Rear crank bearing for a small two-stroke, 1,000 a year. The hollow journal is also the inlet valve, so the mixture passes through your part.

Distances run aft from the crank web's rear face. The journal is 29.95 mm and ends at 78. The aluminium cover has a 36 mm bore from 3 to 78. At 62 a passage comes down from the carburettor, 26 mm across and 20 along the shaft with round ends. Also at 62, on the port side, a 4 mm dowel in the cover points at the axis and ends 16 mm from it. The ignition timer has a 33 mm bore, 3.5 deep. It sits against the cover's rear face and must turn by hand on your part.

Speed is 3,800 rpm. The offset cylinders put about 2.1 kN here when they fire. Oil comes only with the fuel.

With only oily mixture for lubrication, I choose phosphor bronze, turned from tube. The plain part ahead of the window is about 50 mm long, so the peak pressure is 2,100 / (30 x 50) = 1.4 MPa.

The outside is 36.06 mm, a 0.06 press fit. That squeezes the bore, so I turn it to 30.04 and expect 30.00 once it is in, with 0.05 of play on the journal.

A flange, 44 mm across and 2.7 thick, stops the sleeve on the cover's front face. The gap to the web is 3 mm, so 0.3 stays free. At the rear the sleeve stands 3 mm out of the cover, turned to 32.95 as a pilot for the timer.

The inlet window is milled to the passage's 26 x 20. If the sleeve crept round, the window would close and spoil the inlet timing, so the dowel enters a 4.1 mm hole on the port side and locks it.

The model, in CadQuery:

```python
"""Main sleeve. z runs forward along the crank's axis, with the web's rear face at z = -38, so a distance aft of it is -38 - z; x is to port, y up to the carburettor."""

import cadquery as cq

RUNNING = 0.05
TIMER_PILOT = (33, 3)
JOURNAL = 30
INLET_Z = -100
CRANK_TAIL = -116
INLET_WINDOW = (26, 20)
COVER_Z = 41
SLEEVE_D = 36
SLEEVE_FLANGE = (44, 2.7)
SLEEVE_PIN = (4, 12)  # keeps the sleeve's window under the carburettor
SLEEVE_GRIP, SLEEVE_BORE = 0.06, JOURNAL + 0.04  # pressed in, its bore closes to the nominal 30, which leaves 0.05 of play on the 29.95 journal
CARB_Y = 24


def lathe(points):
    """A turned shape about z, from the corners (diameter, z) of its half section."""
    return (
        cq.Workplane("XZ")
        .polyline([(d / 2, z) for d, z in points])
        .close()
        .revolve(360, (0, 0, 0), (0, 1, 0))
    )


inlet_window = (
    cq.Workplane("XZ", origin=(0, CARB_Y, INLET_Z))
    .slot2D(*INLET_WINDOW)
    .extrude(CARB_Y - JOURNAL / 4 + 1)
)
sleeve_lock = (
    cq.Workplane("YZ", origin=(JOURNAL / 2 + 1 + SLEEVE_PIN[1], 0, INLET_Z))
    .circle((SLEEVE_PIN[0] + 0.1) / 2)
    .extrude(-(JOURNAL / 2 + 1))
)

(flange, thick), outside, pilot, end = SLEEVE_FLANGE, SLEEVE_D + SLEEVE_GRIP, TIMER_PILOT[0] - RUNNING, CRANK_TAIL - TIMER_PILOT[1]
bush = (
    lathe([(SLEEVE_BORE, end), (pilot - 0.6, end), (pilot, end + 0.3), (pilot, CRANK_TAIL), (SLEEVE_D - 1, CRANK_TAIL), (outside, CRANK_TAIL + 1), (outside, -COVER_Z), (flange, -COVER_Z),
           (flange, thick - COVER_Z), (SLEEVE_BORE + 1.6, thick - COVER_Z), (SLEEVE_BORE, thick - COVER_Z - 0.8)])
    .cut(inlet_window)
    .cut(sleeve_lock)
)

result = bush
```
